This piece is the bonnet and front bumper of a small toy car, and the chest of the robot that the car turns into. Measure from the car's centre plane (x) and the front axle, with y backward and z toward the car's underside. The chassis has two side skirts with inner faces at x ±9.6. At y 0.5, z −7.4 two bosses reach in from them, 6.6 mm across on the car's right (x above 0, the robot's left) and 4.4 on the car's left; they end 1.1 mm apart, and a 2 mm screw joins them. At y 6.5, z −8.8 a 2.4 mm peg stands inward from each skirt to x ±7.3. The front wheels are 19 mm across and 6 wide, with outer faces at x ±24.3. The car's roof closes onto this piece at about y 7, z −24, and needs a rest under its middle. The piece is handled by children and takes the first knock in a fall; 100,000 are needed a year.

The nose must stay on through falls and leave the front wheels free. I mould it in ABS with a 1.4 mm wall, coloured through so that scratches don't show a second colour.

Two tabs, about 1.6 mm thick, run back inside the skirts. Their holes pass over the chassis bosses with 0.25 mm or so to spare, and 2.55 mm holes take the pegs, so the nose can't rotate. Between the tabs stands a web, 1.1 mm thick at the screw. The bosses clamp it, and no screw of its own is needed. Slides in the mould pierce the tabs and the web, since these holes lie across the draw.

The arches are 20.6 mm across, 0.8 mm clear of the tyres. The rear edge is cut out for the windscreen, with a short tongue left in the middle as its rest. Lamps and grille are sunk 0.35 mm, and the number plate stands 0.4 mm proud.

The model, in build123d:

```python
"""Nose. Here y runs from the middle of the chassis, 25.5 mm behind the front axle. LEFT (+x) is the robot's left, so the car's right."""

import math
from functools import cache
from build123d import *

WALL = 1.4
DRAFT = 1.0
CORE_DRAFT = 0.6  # of the tabs
RELIEF = 0.35  # depth of lamps, grille and grooves
PEG_HOLE_D = 2.55
CLEAR_D = 2.3
BOSS_D, WELL_BOSS_D = 4.2, 6.4
WHEEL_W = 6.0
ARCH_D = 20.6
RED_TRACK = 24.3  # to the wheels' outer faces
FRONT_AXLE = (-25.5, 0)
FRAME_SCREWS = [(-25, -7.4), (21.8, 0.4), (31.4, -7.4)]
NOSE_PEG = (-19, -8.8)
TAB_IN, TAB_OUT = 8.1, 9.5  # the tabs lie against the chassis's skirts
WEB_HALF = 0.55  # the middle web is clamped between the chassis's bosses
NOSE_SKIN = [
    (-26, (11, -29.5, 6), (16.6, -25.5, 2), (18.6, -12)),
    (-22.5, (12, -33, 6), (18, -29.5, 2.5), (19.4, -12)),
    (-19.5, (12, -36.8, 6), (19.2, -32, 2.5), (20.4, -12)),
    (-16, (12, -39.2, 6), (20.6, -34.2, 2.5), (21.2, -12)),
    (-12, (12, -41.2, 6), (22.3, -36.4, 2.5), (22.8, -12)),
    (-6, (12, -40.8, 6), (21.8, -36.8, 2), (22.4, -12)),
    (-1, (12, -39.6, 6), (21, -35.8, 1.5), (22, -12))]
NOSE_PROFILE = [(-46, -2.9), (-14, -2.3), (-14, -24), (-46, -21.8)]
NOSE_CHEEK = [(-32.6, 2), (-32.6, -7), (-28, -10.6, 0.5), (-27.8, -13.5, 1), (-29.6, -18, 2), (-27, -20.9, 1), (-10, -22.4), (-10, 2)]
LEFT, RIGHT = 1, -1


def spot(axis, h, u, v):
    """The point at h along the axis; (u, v) are the other two coordinates in the order x, y, z."""
    return Vector({"x": (h, u, v), "y": (u, h, v), "z": (u, v, h)}[axis])


def outline(axis, h, corners):
    """A sketch across the axis: a polygon whose corners (u, v, radius) are rounded."""
    points = [spot(axis, h, *c[:2]) for c in corners]
    count = len(points)
    ways = [(points[(k + 1) % count] - points[k]) for k in range(count)]
    turns = [math.radians(ways[k - 1].get_angle(ways[k])) for k in range(count)]
    reach = [(c[2] if len(c) > 2 else 0) * math.tan(t / 2) for c, t in zip(corners, turns)]
    share = [min(1, (w.length - 0.1) / (reach[k] + reach[(k + 1) % count] + 1e-9)) for k, w in enumerate(ways)]
    reach = [r * min(share[k - 1], share[k]) for k, r in enumerate(reach)]
    edges = []
    for k, p in enumerate(points):
        into, out, following = ways[k - 1].normalized(), ways[k].normalized(), (k + 1) % count
        if reach[k]:
            edges.append(Edge.make_tangent_arc(p - into * reach[k], into, p + out * reach[k]))
        edges.append(Edge.make_line(p + out * reach[k], points[following] - out * reach[following]))
    return Face(Wire(edges))


def inset(corners, by):
    """The polygon moved inward by one distance, or by one for each side."""
    count = len(corners)
    by = by if isinstance(by, list) else [by] * count
    hand = math.copysign(1, sum(a[0] * b[1] - b[0] * a[1] for a, b in zip(corners, corners[1:] + corners[:1])))
    normals = [Vector(a[1] - b[1], b[0] - a[0]).normalized() * hand for a, b in zip(corners, corners[1:] + corners[:1])]
    moved = []
    for k, c in enumerate(corners):
        before, after = normals[k - 1], normals[k]
        bend = before.cross(after).Z
        shift = (before + after) * ((by[k - 1] + by[k]) / 2 / (1 + before.dot(after)))
        shift += (after - before) * ((by[k] - by[k - 1]) / 2 / max(1 - before.dot(after), 0.3))
        radius = [max(c[2] - math.copysign(by[k], bend * hand), 0.3)] if len(c) > 2 else []
        moved.append((c[0] + shift.X, c[1] + shift.Y, *radius))
    return moved


def box(u0, u1, v0, v1, radius=0):
    return [(u0, v0, radius), (u1, v0, radius), (u1, v1, radius), (u0, v1, radius)]


def side_box(side, u0, u1, v0, v1, radius=0):
    return box(*sorted((side * u0, side * u1)), v0, v1, radius)


def flipped(corners):
    return [(-c[0], *c[1:]) for c in reversed(corners)]


def both_sides(half):
    return flipped(half) + list(half)


def pad(axis, corners, start, end, draft=DRAFT, edge=0, mode=Mode.ADD):
    """Extrudes an outline from start to end; it narrows by the draft, and its far edge is rounded."""
    way = spot(axis, math.copysign(1, end - start), 0, 0)
    solid = extrude(outline(axis, start, corners), abs(end - start), way, mode=Mode.PRIVATE).solid()
    if draft:
        walls = [f for f in solid.faces() if abs(f.normal_at().dot(way)) < 0.5]
        solid = solid.draft(walls, Plane(spot(axis, start, 0, 0), z_dir=way), draft)
    if edge:
        solid = solid.fillet(edge, solid.faces().sort_by(Axis((0, 0, 0), way))[-1].edges())
    add(solid, mode=mode)


def pocket(axis, corners, start, end, draft=DRAFT, edge=0):
    pad(axis, corners, start, end, draft, edge, Mode.SUBTRACT)


def turned(axis, at, steps, mode=Mode.ADD):
    """Revolves the steps (h, diameter) about the axis through at."""
    profile = [(steps[0][0], 0), *steps, (steps[-1][0], 0)]
    aside = spot(axis, 0, math.cos(0.4), math.sin(0.4))
    sketch = Face(Wire.make_polygon([spot(axis, h, *at) + aside * (d / 2) for h, d in profile]))
    revolve(sketch, Axis(spot(axis, 0, *at), spot(axis, 1, 0, 0)), mode=mode)


def bore(axis, at, start, end, d, draft=0, lead=0):
    """A hole from its mouth at start; lead chamfers the mouth."""
    way = math.copysign(1, end - start)
    mouth = [(start - way * 0.05, d + 2 * lead + 0.1), (start + way * lead, d)] if lead else [(start, d)]
    turned(axis, at, [*mouth, (end, d - 2 * abs(end - start) * math.tan(math.radians(draft)))], Mode.SUBTRACT)


def eased(rows):
    """Bezier control rows along a skin, three to a span, on curves through the given rows that never overshoot them."""
    flat = [[r[0], *(n for c in r[1:] for n in (*c, 0)[:3])] for r in rows]
    rates = [[(v - u) / (b[0] - a[0]) for u, v in zip(a, b)] for a, b in zip(flat, flat[1:])]
    inner = [[2 * p * q / (p + q) if p * q > 0 else 0 for p, q in zip(a, b)] for a, b in zip(rates, rates[1:])]
    ends = [[1.4 * r - 0.4 * s for r, s in zip(rates[k], inner[k])] for k in (0, -1)]
    slopes, controls = [ends[0], *inner, ends[1]], [flat[0]]
    for a, b, p, q in zip(flat, flat[1:], slopes, slopes[1:]):
        third = (b[0] - a[0]) / 3
        controls += [[u + third * s for u, s in zip(a, p)], [v - third * s for v, s in zip(b, q)], b]
    return [(r[0], [tuple(r[j:j + 3]) for j in range(1, len(r), 3)]) for r in controls]


def skin(axis, rows, close, depth=0.0, mode=Mode.ADD):
    """A car panel's body, lofted through its rows, depth below its surface. close turns a row's corners into a polygon."""
    stations = [(h, close(corners)) for h, corners in eased(rows)]
    sections = []
    for k, (h, corners) in enumerate(stations):
        (h0, before), (h1, after) = stations[max(k - 1, 0)], stations[min(k + 1, len(stations) - 1)]
        count, depths = len(corners), []
        for i in range(count):
            j = (i + 1) % count
            side = (Vector(corners[j][:2]) - Vector(corners[i][:2])).normalized()
            drift = (Vector(after[i][:2]) + Vector(after[j][:2]) - Vector(before[i][:2]) - Vector(before[j][:2])) / (2 * (h1 - h0))
            depths.append(depth * math.hypot(1, side.cross(drift).Z))
        points = [spot(axis, h, *c[:2]) for c in inset(corners, depths)]
        ways = [points[(i + 1) % count] - points[i] for i in range(count)]
        blends = [min(c[2], 0.45 * ways[i - 1].length, 0.45 * ways[i].length) for i, c in enumerate(corners)]
        curves = []
        for i, p in enumerate(points):
            into, out, j = ways[i - 1].normalized(), ways[i].normalized(), (i + 1) % count
            if blends[i]:
                curves.append([p - into * blends[i], p, p + out * blends[i]])
            curves.append([p + out * blends[i], points[j] - out * blends[j]])
        sections.append(curves)
    faces = [Face.make_bezier_surface(patch) for k in range(0, len(sections) - 1, 3) for patch in zip(*sections[k:k + 4])]
    faces += [Face(Wire([Edge.make_bezier(*curve) for curve in sections[k]])) for k in (0, -1)]
    add(Solid(Shell(faces)), mode=mode)


def relief(axis, shapes, start, end, floor, bars=()):
    """Sinks windows, lamps and seams into a skin; floor builds what lies under them, and the bars stay standing."""
    with BuildPart() as marks:
        for corners in shapes:
            pad(axis, corners, start, end, 0)
        for corners in bars:
            pocket(axis, corners, start, end, 0)
        floor()
    add(marks.part, mode=Mode.SUBTRACT)


def frame_boss_d(side):
    return WELL_BOSS_D if side == LEFT else BOSS_D


def tab_holes(side, screw, peg):
    return (screw, frame_boss_d(side) + 0.45), (peg, PEG_HOLE_D)


def frame_tabs(root, tip, screw, peg, inside):
    """Two tabs that lie inside the frame's skirts, each on a screw boss and a peg, and a web between them that the screw clamps."""
    with BuildPart() as tabs:
        half = WEB_HALF + abs(screw[0] - root) * math.tan(math.radians(0.5))
        pad("y", box(-half, half, screw[1] - 3.2, screw[1] + 2.2), root, screw[0] + math.copysign(3, tip - root), 0.5)
        bore("x", screw, 1, -1, CLEAR_D)
        for side in (LEFT, RIGHT):
            pad("y", side_box(side, TAB_IN - 0.4, TAB_OUT + 0.15, screw[1] - 4.8, screw[1] + 4.7), root, tip, CORE_DRAFT)
            for at, d in tab_holes(side, screw, peg):
                bore("x", at, side * (TAB_OUT + 0.4), side * (TAB_IN - 0.8), d)
        inside()
    add(tabs.part)


def nose_skin(depth=0.0, mode=Mode.ADD):
    skin("z", NOSE_SKIN, both_sides, depth, mode)


@cache
def make_nose():
    grille = both_sides([(5, -14, 8), (10.6, -15.8, 1.5), (12.6, -19.5, 0.6), (4.6, -19.6), (4.2, -19)])
    slats = [box(-w, w, z - 0.25, z + 0.25) for w, z in ((5.6, -15), (9.2, -16.1), (10.2, -17.2), (10.8, -18.3))]
    lamps = [[(12.8, -10.9, 0.3), (21, -10.9, 0.3), (20.8, -7.6, 0.3), (18.2, -9.3, 1), (13.2, -9.6, 0.3)], [(12.6, -15.8, 0.3), (18.8, -16, 0.3), (17.4, -19.2, 0.5), (14.4, -19.2, 1)]]
    with BuildPart() as room:
        nose_skin(WALL)
        pad("x", inset(NOSE_PROFILE, [WALL, -3, WALL, 0]), -30, 30, 0, mode=Mode.INTERSECT)
    with BuildPart() as plate:  # number plate
        nose_skin(-0.4)
        pad("y", box(-9.2, 9.2, -10.4, -6.2, 0.6), -39, -43, 3, mode=Mode.INTERSECT)
    with BuildPart() as nose:
        nose_skin()
        relief("y", [grille, box(-26, 26, -5.7, -3.7), both_sides([(10.8, -11.2, 0.5), (13, -6.6, 0.3)]), *lamps, *map(flipped, lamps)], -44, -28, lambda: nose_skin(RELIEF, Mode.SUBTRACT), slats)
        add(plate.part)
        pad("x", NOSE_PROFILE, -30, 30, 0, mode=Mode.INTERSECT)
        add(room.part, mode=Mode.SUBTRACT)
        pocket("x", NOSE_CHEEK, -30, 30, 0)
        for side in (LEFT, RIGHT):
            bore("x", FRONT_AXLE, side * 30, side * (RED_TRACK - WHEEL_W - 0.5), ARCH_D)
        pocket("z", both_sides([(3.6, -17.4, 0.5), (4.2, -19.3, 0.3), (11, -19.3, 9), (16.6, -18.6, 0.6), (18, -22.4), (30, -22.6), (30, -8)]), -20, -28, 0)  # the windscreen drops in here, and lands on the tongue in the middle
        frame_tabs(-42, NOSE_PEG[0] + 2.6, FRAME_SCREWS[0], NOSE_PEG, lambda: nose_skin(0.9, Mode.INTERSECT))
    return nose.part


result = make_nose()
```
